This piece turns a switch's 8 mm square cross shaft through 72° when a gear's dog strikes it, and ends the turn against two stops in a plastic case. The dog is 24° wide, lies between 9.5 and 16.5 mm radius, reaches 4.6 mm into the piece's space and needs 48° of free travel before it drives either way. The stops face the piece at ±102.2° from the middle line of travel, from 9.5 mm radius out to a rim at 17.8 mm; at mid-travel the shaft's square stands 26° anticlockwise from that line, seen from the side away from the gear. From the gear side, the case wall runs from 11 to 13.5 mm with a 15.6 mm bore, where the shaft needs its bearing. Blows reach 28 N m; 20,000 are needed yearly.

Two horns on a hub do both jobs: the dog pushes their inner flanks, and the stops catch their outer ones. The inner flanks stand 72.4° apart, for dog, free travel and 0.2° a side. With 36° of swing each way to the stops, 30° remains for each horn.

The horns reach a radius of 17 mm and are 10.8 mm thick, nearly up to the case wall, which spreads the blow over the plastic stop. At 13.2 mm mean radius, 28 N m is 2.1 kN. Where the 1.5 mm root fillet ends, at 9.1 mm radius, this bends the horn with about 8.7 N m: 8,700 / 40 = 218 MPa over the full thickness. The dog strikes only 4.6 mm of it, at one end; if that length took the blow alone, it would bear 218 × 10.8 / 4.6 = 512 MPa. Sintered steel hardened to a tensile strength of 800 MPa or more carries that; the number of blows it survives needs an endurance test.

The 15.4 mm hub runs on through the wall and is the shaft's journal. Its 8.1 mm square, set at 26°, leaves 2.2 mm at the corners. Two levels and a through bore suit pressing.

The part in build123d (millimetres):

```python
"""Driver. Sits on the cross shaft, and its hub is that shaft's journal in the case; the dog has its free play between the two horns."""

from math import cos, hypot, radians, sin
from build123d import *

SHAFT_SQUARE = 8
SHAFT_CORNER = 0.5
TO_CENTRE, OVER_CENTRE = 62, 10  # past its dead centre the contact springs hold the crank on the ON stop
THROW = TO_CENTRE + OVER_CENTRE
CASE_SIDE = 18.5
TURN = 90
WHEEL_TEETH = 16
PINION_TEETH = 12
RATIO = WHEEL_TEETH / PINION_TEETH
FREE_PLAY, DOG_PLAY = TURN * RATIO - THROW, 0.2
DOG = 24
DOG_ROOT = 9.5
HORN = 30
HORN_FILLET = 1.5
DRIVER_R = 17
DRIVER_HUB = 15.4
DRIVER_Z = 5
DRIVER_T = 10.8
UP = (Align.CENTER, Align.CENTER, Align.MIN)


def polar(r, angle):
    return r * cos(radians(angle)), r * sin(radians(angle))


def sector(r0, r1, a0, a1, mode=Mode.ADD):
    """Part of a ring, between two angles."""
    corners = polar(r1, a1), polar(r0, a1), polar(r0, a0), polar(r1, a0)
    rim = Edge.make_three_point_arc(corners[-1], polar(r1, (a0 + a1) / 2), corners[0])
    add(Face(Wire([rim, *map(Edge.make_line, corners, corners[1:])])), mode=mode)


gap = (DOG + FREE_PLAY) / 2 + DOG_PLAY
with BuildPart() as driver:
    with BuildSketch():
        Circle(DRIVER_HUB / 2)
        sector(DRIVER_HUB / 2 - 1, DRIVER_R, gap, gap + HORN)
        sector(DRIVER_HUB / 2 - 1, DRIVER_R, -gap - HORN, -gap)
        fillet(vertices().filter_by(lambda v: hypot(v.X, v.Y) > DOG_ROOT), 0.8)
        fillet(vertices().filter_by(lambda v: hypot(v.X, v.Y) < DOG_ROOT and abs(v.Y) > 1), HORN_FILLET)
    extrude(amount=DRIVER_T)
    with Locations((0, 0, DRIVER_T)):
        Cylinder(DRIVER_HUB / 2, CASE_SIDE - DRIVER_Z - DRIVER_T - 0.1, align=UP)
    with BuildSketch():
        RectangleRounded(SHAFT_SQUARE + 0.1, SHAFT_SQUARE + 0.1, SHAFT_CORNER, rotation=TO_CENTRE - THROW / 2)
    extrude(amount=CASE_SIDE, mode=Mode.SUBTRACT)

result = driver.part
```
